Hollow motor shaft for a robot joint, running at 3,030 rpm with up to about 2.5 N m. Measure z from the end that drives the reducer.

From there it carries:
- the reducer's cam, on a 30 mm pilot for 5.5 mm, held to the end face by four M3 screws on a 25 mm circle
- an oil seal for 30 mm, z = 7 to 12
- a 30 × 42 × 7 bearing, z = 15.5 to 22.5, which takes the cam's thrust both ways, with a 1.5 mm snap ring on the cam's side
- a bonded magnet rotor, 40 mm bore, z = 28 to 57
- a pressed brake hub, 31 mm bore, from z = 57
- a 30 × 37 × 4 bearing, z = 66.5 to 70.5
- an encoder ring, 30 mm bore, from z = 73.2, whose disc begins at 77.2

A 17 mm cable tube runs through. Its 23 × 3 seal sits at z = 67.7 and its 26 × 5 bearing at 71.2. 900 a year.

Everything here is a seat on one axis, so the shaft is turned, and its journals are ground to suit the bearings. The steel is 42CrMo4, because the track under the oil seal has to be induction hardened. Strength does not decide anything: at the snap-ring groove, 29.2 mm over a 20 mm bore, 2.5 N m gives under 1 MPa.

The 20 mm bore leaves 1.5 mm round the cable tube, and 5 mm of wall for the M3 threads in the end face. The front bearing sits between a 32 mm shoulder and the snap ring, so thrust is held both ways. A 44 mm collar stops the rotor at z = 28 mm, and its seat is 0.05 mm under size for the adhesive.

The brake hub's seat is 0.05 mm over its bore, for the press fit. Beyond the rear bearing the shaft drops to 29.98 mm, so the encoder ring slides on and can be set by gauge. The far end is bored in steps for the tube's seal and bearing.

The part in CadQuery (millimetres):

```python
"""Large rotor shaft. The end that drives the reducer lies at z = -69 here, so each z is 69 less than in the brief."""

import cadquery as cq

SIDE_STEP = 149  # the upper arm stands this far beside J1; the elbow steps back as much
LEAD_IN = 0.5
BREAK = 0.3
BOND = 0.05  # play of a bonded seat
PRESS = 0.05
JOURNAL_FIT, SEAT_PLAY = 0.006, 0.02  # a bearing is tight on its shaft, ground to k5, and slides into its bore
GROOVE_PLAY = 0.1
PITCH = {2: 0.4, 2.5: 0.45, 3: 0.5, 4: 0.7, 6: 1, 8: 1.25, 10: 0.75}  # M10 is the tool socket's fine thread


class Drive:
    """What both sizes of joint share, and the heights that follow from a size's numbers"""

    hub_flange, clutch_spring_h, shim_t, lining_t, clutch_t, nut_h = 1.5, 1.5, 0.5, 0.5, 1, 3.5  # the slip clutch, from the rotor up
    lip = 1.5  # the case's shoulder over the front bearing
    rear_w, plate_t = 4, 4
    magnet_h, magnet_gap, magnet_trim = 2, 1.3, 0.5  # an encoder ring is set to run 0.4 over its reader, which is 0.9 high
    tube_seal_w = 3

    def __init__(self):
        self.face_z = self.floor - self.step  # output flange's face
        self.spline_z = self.face_z + self.flange_t
        self.web_z = self.spline_z + self.gear_len
        self.seat_z = self.web_z + self.web_t  # where the drive seats in its housing
        self.wave_z = self.spline_z + self.flange_boss + 1
        self.shaft_z = self.wave_z + 2 * self.wave_m + 0.5
        self.front_z = self.seat_z - self.lip - self.front_w
        self.stack_z = self.seat_z + 1 + self.coil
        self.brake_z = self.stack_z + self.stack + 2
        self.clutch_spring_z = self.brake_z + self.hub_flange
        self.shim_z = self.clutch_spring_z + self.clutch_spring_h
        self.star_z = self.shim_z + self.shim_t + self.lining_t + self.clutch_t
        self.nut_z = self.star_z + self.lining_t
        self.nut_top = self.nut_z + self.nut_h
        self.rear_z = self.nut_top + 0.5
        self.rim_z = self.rear_z + 2
        self.plate_z = self.rim_z + self.plate_t
        self.board_z = self.plate_z + self.post_h
        self.shaft_top = self.board_z - self.magnet_gap - self.magnet_h - self.magnet_trim
        self.tube_bearing_z = self.shaft_top - 0.5 - self.tube_bearing_w
        self.tube_seal_z = self.tube_bearing_z - 0.5 - self.tube_seal_w


class LargeDrive(Drive):
    """J1 to J3: high-torque size 25 hat reducer, 70 x 25 frameless motor."""

    step = SIDE_STEP
    # port
    floor = 58
    # reducer and output flange
    gear_len = 33
    flange_t, flange_boss = 9, 5.5
    # motor and its case
    web_t = 4
    rotor_bore, stack, coil = 40, 25, 5
    journal, shaft_bore, front_w, wave_m, wave_screw = 30, 20, 7, 3, 8
    snap_t, shaft_groove = 1.5, 29.2  # snap ring SW 30
    # brake, encoders and board
    tube_bearing_d, tube_bearing_w, tube_seal_d = 26, 5, 23
    post_h = 8


LARGE = LargeDrive()


def R(radius):
    """Marks a corner of a profile as rounded; a plain number chamfers it."""
    return -radius


def profile(*corners):
    """Half section of a round piece, through corners (diameter, z[, chamfer or R])."""
    points = [(d / 2, z) for d, z, *_ in corners]
    half = cq.Sketch().polygon(points + points[:1])
    for d, z, size in (c for c in corners if any(c[2:])):
        corner = half.reset().vertices(cq.selectors.NearestToPointSelector((d / 2, z, 0)))
        half = corner.chamfer(size) if size > 0 else corner.fillet(-size)
    return half.reset()


def rotor_shaft_profile(j):
    journal, seat, collar, hub = j.journal + JOURNAL_FIT, j.rotor_bore - BOND, j.rotor_bore + 4, j.journal + 1 + PRESS
    free, past = j.journal - SEAT_PLAY, j.rear_z + j.rear_w + 1  # the encoder ring slides on the end above the rear bearing
    return profile(
        (j.shaft_bore, j.shaft_z),
        (journal, j.shaft_z, BREAK),
        (journal, j.seat_z - j.lip),
        (j.journal + 2, j.seat_z - j.lip),
        (j.journal + 2, j.seat_z + 1, R(0.5)),
        (collar, j.seat_z + 1, BREAK),
        (collar, j.stack_z - 2, BREAK),
        (seat, j.stack_z - 2, R(0.6)),
        (seat, j.brake_z, LEAD_IN),
        (hub, j.brake_z, R(0.6)),
        (hub, j.rear_z - 1.5),
        (journal, j.rear_z - 0.5),
        (journal, past),
        (free, past + 0.5),
        (free, j.shaft_top, BREAK),
        (j.tube_bearing_d + SEAT_PLAY, j.shaft_top, BREAK),
        (j.tube_bearing_d + SEAT_PLAY, j.tube_bearing_z),
        (j.tube_seal_d, j.tube_bearing_z, 0.1),
        (j.tube_seal_d, j.tube_seal_z),
        (j.shaft_bore, j.tube_seal_z),
    )


def snap_groove(j):
    """Each ring of the front bearing lies between a shoulder and a snap ring, so it takes the wave generator's thrust both ways."""
    return (
        cq.Workplane("XY", origin=(0, 0, j.front_z - j.snap_t))
        .circle((j.journal + 1) / 2)
        .circle(j.shaft_groove / 2)
        .extrude(j.snap_t + GROOVE_PLAY)
    )


def rotor_shaft_holes(j, d, depth):
    return (
        cq.Workplane("XY", origin=(0, 0, j.shaft_z))
        .polarArray((j.journal + j.shaft_bore) / 4, 45, 360, 4)
        .circle(d / 2)
        .extrude(depth)
    )


j = LARGE
pitch = PITCH[j.wave_m]
depth = j.wave_screw - j.wave_m + 1

shaft = (
    cq.Workplane("XZ")
    .placeSketch(rotor_shaft_profile(j))
    .revolve(360, (0, 0, 0), (0, 1, 0))
    .cut(snap_groove(j))
    .cut(rotor_shaft_holes(j, j.wave_m, depth))
    .cut(rotor_shaft_holes(j, j.wave_m - pitch, depth + 1.6 * pitch))  # the drilled hole under a blind thread
)

result = shaft
```
